This coil opens a group of three on neighbouring teeth of a motor core. Take the tooth along +x, with x counted from the motor's axis and z from the core's underside. The tooth is 4.4 mm wide and 9.8 mm high, with a 0.4 mm insulating sleeve round it. The coil has from x = 48.25 to 59.9. Teeth with equal coils stand 10° to each side.

The wire arrives from the -y side at the tooth's root, at z = 12.4, above the core. It must leave at the tooth's tip, under the core, toward the next tooth on the +y side.

At 12 A continuous it has to give at least 130 ampere-turns and lose less than 2.5 W. Peak current is 15 A, and the winding may reach 90 °C. Yearly need: 3,600.

The start at the root and the finish at the tip suit a single layer wound outward. I use enamelled copper wire of 0.9 mm, wound on the tooth at a 0.95 mm pitch. It fills 11.6 of the 11.65 mm available.

Eleven and a half turns bring the wire from above the core to its underside, where it leaves. They give 11.5 x 12 = 138 ampere-turns. With about 35 mm a turn the coil has 11 milliohm, so it loses 12² x 0.011 x 1.28 = 2.0 W at 90 °C.

The layer's flank lies 3.5 mm from the tooth's middle. The slot's middle is at 48.7 x tan 5° = 4.3 mm, so a second full layer, reaching 4.45 mm, would meet its neighbour at the root. Bends have a 1.3 mm radius at the wire's centre, and the end turns clear the sleeve.

The part in build123d (millimetres):

```python
"""First coil."""

import math
from build123d import *

SHEET = 0.35
SHEETS = 28
STACK = SHEET * SHEETS
TOOTH_W = 4.4
SLEEVE_T = 0.4
SLEEVE_FROM = 48.25
WIRE_D, TURNS, TURN_PITCH, WIRE_BEND = 0.9, 12, 0.95, 1.3
FIRST_TURN_R = SLEEVE_FROM + WIRE_D / 2
TAIL_L, TAIL_RISE, RETURN_R = 2, 2.6, 49.8


def coil_corners(place):
    """Square corners of the wire round the tooth along +x. A group is wound outward on its first tooth (0), back and the other way round on the second, and outward on the third."""
    side, low, high, tail = TOOTH_W / 2 + SLEEVE_T + WIRE_D / 2, -WIRE_BEND, STACK + WIRE_BEND, STACK + TAIL_RISE
    steps = [TURN_PITCH * k / 4 for k in range(4 * TURNS - 2)]
    root, tip, beside = FIRST_TURN_R, FIRST_TURN_R + steps[-1], side + TURN_PITCH
    outward = [(root + step, *[(-side, low), (side, low), (side, high), (-side, high)][k % 4]) for k, step in enumerate(steps)]
    inward = [(tip - step, *[(-side, high), (side, high), (side, low), (-side, low)][k % 4]) for k, step in enumerate(steps)]
    corners = ([(root, -side - TAIL_L, tail), (root, -side, tail), *outward],
               [(tip, -side - TAIL_L, low), (tip, -side, low), *inward[:-1], (root, side / 2, high)],
               [(root, -side - TAIL_L, high), (root, -side, high), *outward[:-1], (tip, beside, low), (tip, beside, STACK / 2),
                (RETURN_R, beside, STACK / 2), (RETURN_R, beside, tail), (RETURN_R, beside + TAIL_L, tail)])
    return [Vector(corner) for corner in corners[place]]


def coil_legs(place):
    """Way and length of each leg, and the step along the tooth that the wire takes in the bend before it."""
    corners = coil_corners(place)
    legs = [b - a for a, b in zip(corners, corners[1:])]
    ways = [Vector(*(round(c) for c in leg.normalized())) for leg in legs]
    return [(way, leg.dot(way), leg - way * leg.dot(way)) for leg, way in zip(legs, ways)]


place = 0

corners, legs = coil_corners(place), coil_legs(place)
with BuildPart() as winding:
    with BuildLine() as wire:
        start = corners[0]
        for corner, (come, *_), (go, _, step) in zip(corners[1:], legs, legs[1:]):
            end = corner - come * WIRE_BEND
            Line(start, end)
            start = corner + step + go * WIRE_BEND
            ThreePointArc(end, corner + step / 2 + (go - come) * WIRE_BEND * (1 - math.sqrt(0.5)), start)
        Line(start, corners[-1])
    with BuildSketch(Plane(corners[0], z_dir=legs[0][0])):
        Circle(WIRE_D / 2)
    sweep(path=wire.wire())

result = winding.part
```
